Design the small upright panel that closes a drone's frame at each slanting front corner. It stands between two 2 mm plates whose inner faces are 40 mm apart. Each plate has two slots for it, 12.2 × 2.2 mm, centred 13 mm either side of the panel's middle. The right-hand panel also carries the emergency stop switch, which has an M8 threaded bush and an 11 mm nut. The switch sits midway between the plates, 10 mm from the panel's middle towards the tail. Allow for a thumb pushing it with 50 N. The plates are screwed together elsewhere, so the panel carries nothing else. It sees rain and dust. At two per aircraft we use 120 a year.

The plates already have slots and are clamped together by other parts, so the panel needs no screws. It is a flat 2 mm piece of 6061-T6, 46 mm long, with two 12 mm tabs on each long edge. The tabs are 1.8 mm high and stay below the outer faces of the plates. The body is 39.8 mm high, so it never holds the plates apart.

The switch gets an 8.2 mm hole. A 50 N push over the 40 mm span gives 500 N mm. Through the hole 37.8 mm of width is left, so the stress is about 20 MPa.

Both sides use the same piece, and the left one simply has an unused hole. That saves a second drawing and a mix-up in assembly. Laser cutting gives the whole shape in one step, followed by tumbling and black anodising.

CAD program (CadQuery, mm):

```python
"""Cheek web, drawn flat: x = 0 is the panel's middle, with the tail towards -x, and y = 0 is the body's top edge, at the foot of the upper tabs."""

import cadquery as cq

PLATE, FRAME_GAP = 2, 40
TAB, TAB_PLAY = 12, 0.2
CHEEK_WEB = 46
CHEEK_TABS = (-13, 13)
STOP_X = -10
WEB_H, TAB_H = FRAME_GAP - TAB_PLAY, PLATE - TAB_PLAY
length = CHEEK_WEB
height = WEB_H
tabs = CHEEK_TABS
above = TAB_H
below = TAB_H
vents = [(STOP_X, 8.2)]

piece = (
    cq.Workplane("XY", origin=(0, -height / 2, 0))
    .rect(length, height)
    .extrude(PLATE)
    .pushPoints([(x, (above - below) / 2) for x in tabs])
    .rect(TAB, height + above + below)
    .extrude(PLATE)
)
for x, d in vents:
    piece = piece.pushPoints([(x, 0)]).circle(d / 2).cutThruAll()

result = piece
```
